Body of the suction valve under a dosing pump, inside the neck of the reagent bottle. Heights count upward from the pump block's underside.
- Port in the block: M10×1, threaded for 6.3 mm, then 9 mm bore up to 8 mm. A recess at its mouth, 12.5 mm across and 0.8 mm deep, holds a 10×1 O-ring.
- A 4 mm glass ball closes the valve by its own weight. It lifts about 1.5 mm, against a slotted disc 6.5 mm across and 1.5 mm thick, whose underside is at 6.3 mm.
- The suction tube, 5 mm bore and 6 mm outside, ends at −4.5 mm. It is pushed on and pulled off by hand.
- Another tube hangs alongside, which leaves 15 mm across for this part.
- With the suction tube off, a simple hand tool must remove the valve.
- 1.3 mL/s upward; 0.5 bar on the closed ball, 2.4 bar if the pump stalls.
- Water, ethanol, salt solutions, dilute acids and bases.
- Yearly need: 3,000.

One moulding can hold the ball's seat, the thread and the hose barb. ETFE resists all the reagents and, unlike PTFE, can be injection moulded.

The seat is a 90° cone, which touches the ball on a circle 2.8 mm across. Four ribs guide the ball with 0.1 mm to spare. Between them about 8.6 mm² stays open, against 4.9 mm² in the 2.5 mm bore, so the ball doesn't choke the flow. The disc presses into a recess 0.08 mm too small for it.

A 14 mm flange lands on the block and shuts the O-ring into its 0.8 mm recess. The 1 mm cord is thus squeezed by 20%, however hard the valve is tightened.

Below the flange, a hexagon of 9 mm takes a socket spanner, and its lower face stops the tube. The barb's crest is 5.6 mm, so it stretches the 5 mm bore by 12% and holds without a clip.

The part in CadQuery (millimetres):

```python
"""Inlet casing. Its flange lands on the block, and shuts the O-ring in."""

import math

import cadquery as cq

DRAFT = 0.6
WAY_D = 2.5
BALL_D = 4
CHAMBER_D = 5.5
INLET_PORT = (10, 1, 8, 6.3)
RETAINER_D, RETAINER_T, RETAINER_Z, CASING_THREAD = 6.5, 1.5, 6.3, 4.8
FILL_D = 6
FILL_WALL = 0.5
STUB_Z, STUB_L, BARB_D, BARB_L = -4.5, 7, 5.6, 3  # the barb's crest is 1.12 x the tube's bore
PRESS = 0.08


def turned(*profile):
    """A solid of revolution about z."""
    return cq.Workplane("XZ").polyline(profile).close().revolve(360, (0, 0), (0, 1))


def hexagon(flat, z):
    """A hexagon with flats across x, each at the given distance from the axis."""
    r = flat / math.cos(math.radians(30))
    angles = [math.radians(30 + 60 * i) for i in range(6)]
    return cq.Wire.makePolygon([cq.Vector(r * math.cos(a), r * math.sin(a), z) for a in angles], close=True)


d, top, end, stub = INLET_PORT[0], RETAINER_Z + RETAINER_T, STUB_Z - STUB_L, (FILL_D + PRESS) / 2 - FILL_WALL

body = turned((0, end), (stub - 0.25, end), (BARB_D / 2, end + BARB_L), (stub, end + BARB_L + 0.05), (stub, STUB_Z),
              (4, STUB_Z), (4, -1.5), (6.95, -1.5), (7, 0), (d / 2, 0), (d / 2, CASING_THREAD),
              (4.4, CASING_THREAD + 0.5), (4.35, top), (0, top))

taper = (-1.5 - STUB_Z) * math.tan(math.radians(1))
grip = cq.Solid.makeLoft([hexagon(4.5 - taper, STUB_Z), hexagon(4.5, -1.5)])

bore = turned((0, end), (WAY_D / 2 + 0.15, end), (WAY_D / 2, 1.5), (CHAMBER_D / 2, 3),
              (CHAMBER_D / 2 + 0.05, RETAINER_Z), ((RETAINER_D - PRESS) / 2, RETAINER_Z),
              ((RETAINER_D - PRESS) / 2, top), (0, top))

# ribs guide the ball
ribs = (
    cq.Workplane("XY", origin=(0, 0, 2))
    .polarArray(BALL_D / 2 + 0.6, 45, 360, 4)
    .rect(1, 1)
    .extrude(RETAINER_Z - 2, taper=DRAFT)
)

result = body.union(grip).cut(bore).union(ribs)
```
